The nose hatch of our camera aircraft is released by sliding it 7 mm forward before it lifts. It is smooth and the operator may wear gloves, so it needs something for the left thumb to push against.

The place is on the hatch's left shoulder, 38 mm left of the midplane and 16 mm ahead of the wing's leading edge. The smooth ASA skin there is 1 mm thick, doubly curved, and falls outward at about 22°. The hatch ends 2 mm ahead of the leading edge. Allow for a 20 N push straight forward. It lives outdoors in the airstream. We need 100 a year.

The thumb pushes forward, so the grip is a short rib lying across the hatch: 20 mm long for a gloved thumb and 5 mm wide, with round ends. It stands only about 3 mm proud, enough to push against with little drag.

It tilts 22° with the shoulder, so it stands equally high at both ends, about 3.6 mm; in the middle, where the shoulder bulges, it is 2.7 mm. The underside copies the hatch's double curve at a distance of 0.19 mm, which leaves room for glue over a formed surface. That curve costs nothing extra in sintered PA12, but would be awkward to mill on so small a piece.

Glue avoids screw holes in a 1 mm skin. The bonded face is about 95 mm², so a 20 N push loads it at 0.2 MPa in shear. At the rib's top, 3 mm up, the push also tips it: 60 N mm on a section modulus of 75 mm³ adds 0.8 MPa of pull along the rear edge. Structural glue on roughened faces bears several times as much.

The model, in CadQuery:

```python
"""Hatch grip, drawn in its place on the aircraft: x to the right from the midplane, y forward from the wing's leading edge, z up from the belly skid."""

import math
import cadquery as cq

SIDES = (1, -1)
ROWS = [(-680, 76, 114, 19, 2), (-600, 73, 116, 21, 2), (-480, 68, 121, 27, 2.1), (-360, 60, 127, 37, 2.3), (-250, 45, 131, 48, 2.6), (-150, 22, 133, 58, 2.8), (-50, 6, 132, 64, 3), (50, 3, 128, 66, 3), (200, 3, 120, 66, 3), (310, 8, 113, 63, 2.8), (410, 10, 111, 62, 2.7)]
DOME = 85
DRAFT = 1.5
BED = 0.19
HATCH_GRIP = (-38, 16, 124.5)


def half_section(y, z0, z1, half, n, side):
    """One side of a section, a superellipse that leans in from the midplane by the draft."""
    mid, high = (z0 + z1) / 2, (z1 - z0) / 2
    lean = math.tan(math.radians(DRAFT)) * half
    turns = [k * math.pi / 400 for k in range(401)]
    out = [abs(math.sin(t)) ** (2 / n) if 0 < k < 400 else 0 for k, t in enumerate(turns)]
    fine = [cq.Vector(side * half * r, y, mid + (high - lean * r) * math.copysign(abs(math.cos(t)) ** (2 / n), math.cos(t))) for t, r in zip(turns, out)]
    run = [0]
    for a, b in zip(fine, fine[1:]):
        run.append(run[-1] + (b - a).Length)
    spots = [(sum(r <= s for r in run) - 1, s) for s in (run[-1] * k / 12 for k in range(1, 12))]
    points = [fine[0], *(fine[i] + (fine[i + 1] - fine[i]) * ((s - run[i]) / (run[i + 1] - run[i])) for i, s in spots), fine[-1]]
    ways = [cq.Vector(way * side * half, 0, -lean).normalized() * (run[-1] / 12) for way in (1, -1)]
    return cq.Edge.makeSpline(points, tangents=ways, parameters=list(range(13)), scale=False)


def stations(inset):
    """ROWS, inset all round and closed by the dome, at even steps on curves that never overshoot them."""
    slope = lambda k, i: (ROWS[min(k + 1, len(ROWS) - 1)][i] - ROWS[max(k - 1, 0)][i]) / (ROWS[min(k + 1, len(ROWS) - 1)][0] - ROWS[max(k - 1, 0)][0])
    rows = [(r[0], *(r[i] + way * inset * math.hypot(1, slope(k, i)) for i, way in ((1, 1), (2, -1), (3, -1))), r[4]) for k, r in enumerate(ROWS)]
    y, z0, z1, half, n = rows.pop()
    for f in (1, 0.99, 0.97, 0.93, 0.87, 0.8, 0.7, 0.6, 0.5, 0.4, 0.3, 0.2, 0.1):
        mid, high = (z0 + z1) / 2, (z1 - z0) / 2
        rows.append((y - DOME + (DOME - inset) * math.sqrt(1 - f * f), mid - high * f, mid + high * f, half * f, n))
    steps = [math.hypot(b[0] - a[0], b[3] - a[3]) * (1 if b[0] > y - DOME else 0.4) for a, b in zip(rows, rows[1:])]
    rates = [[(v - u) / h for u, v in zip(a, b)] for a, b, h in zip(rows, rows[1:], steps)]
    slopes = [rates[0], *([2 * p * q / (p + q) if p * q > 0 else 0 for p, q in zip(a, b)] for a, b in zip(rates, rates[1:])), rates[-1]]
    out, count = [], 36
    for i in range(count):
        s, k = i * sum(steps) / (count - 1), 0
        while k < len(steps) - 1 and s > steps[k]:
            s, k = s - steps[k], k + 1
        t, h = s / steps[k], steps[k]
        out.append([(1 + 2 * t) * (1 - t) ** 2 * a + t * (1 - t) ** 2 * h * p + t * t * (3 - 2 * t) * b + t * t * (t - 1) * h * q for a, b, p, q in zip(rows[k], rows[k + 1], slopes[k], slopes[k + 1])])
    return out


def hull(inset=0):
    """The fuselage as a solid, inset from its outside."""
    return cq.Solid.makeLoft([cq.Wire.assembleEdges([half_section(*row, s) for s in SIDES]) for row in stations(inset)])


grip = (
    cq.Workplane(cq.Plane(cq.Location(HATCH_GRIP, (0, -22, 0))))
    .slot2D(20, 5)
    .extrude(2.5, both=True)
    .cut(cq.Workplane(obj=hull(-BED)))
)

result = grip
```
